Crews trim our underwater vehicle with small weights, three stacked on the inner face of each side plate. They take them off in pairs for fresh water. Design that weight; we need 150 a year.

Each should pull down by 1 N in sea water, within a tenth. Two M3 screws, 42 mm apart on a level line, come through the side plate and hold the whole stack with a nut. A stack of three may be at most 18 mm thick.

Room, measured from the rear screw: 20 mm aft and 80 mm forward. Measured from the screws' line: 14 mm up, where a window begins, and 36 mm down to the plate's lower edge. The weights stay in sea water for weeks, next to stainless screws.

A weight wants a dense material that doesn't rust or set up a couple with its stainless screws. Plain 316 sheet comes close without any coating. It can still pit in the tight gaps between stacked weights, where sea water stands for weeks. So after such a stay crews take the stack apart, rinse it in fresh water and replace any weight that is deeply pitted. The sheet is 4.76 mm thick, so three make 14.3 mm and leave the screws enough thread for a nut.

An outline of 76 x 44 mm gives 15.7 cm³, or 125 g. Less the 16 g of sea water that it displaces, that pulls down by 1.07 N.

The two holes are 4 mm, loose on M3, so a stack drops on easily with cold hands. They sit 9 mm above the middle, because there is more room below the screws than above. Corners are rounded by 5 mm. A laser cuts the whole piece in one go, and it needs no bending or drilling.

The part in CadQuery (millimetres):

```python
"""Trim weight. X points forward and Y up, from the middle of the outline; the rear screw is at (-21, 9)."""

import cadquery as cq

TRIM_ROW = (290, 36, 13, 7)  # holes in the side plate: first x from the vehicle's stern, z from the plate's lower edge, count, pitch
WEIGHT = (76, 44, 4.76)
WEIGHT_Z = 27
WEIGHT_HOLES = (0, 6)
WEIGHT_POINTS = [(TRIM_ROW[0] + i * TRIM_ROW[3], TRIM_ROW[1]) for i in WEIGHT_HOLES]
WEIGHT_X = sum(x for x, z in WEIGHT_POINTS) / 2

result = (
    cq.Workplane("XY")
    .box(*WEIGHT, centered=(True, True, False))
    .edges("|Z")
    .fillet(5)
    .faces(">Z")
    .workplane(origin=(0, 0, 0))
    .pushPoints([(x - WEIGHT_X, z - WEIGHT_Z) for x, z in WEIGHT_POINTS])
    .hole(4)
)
```
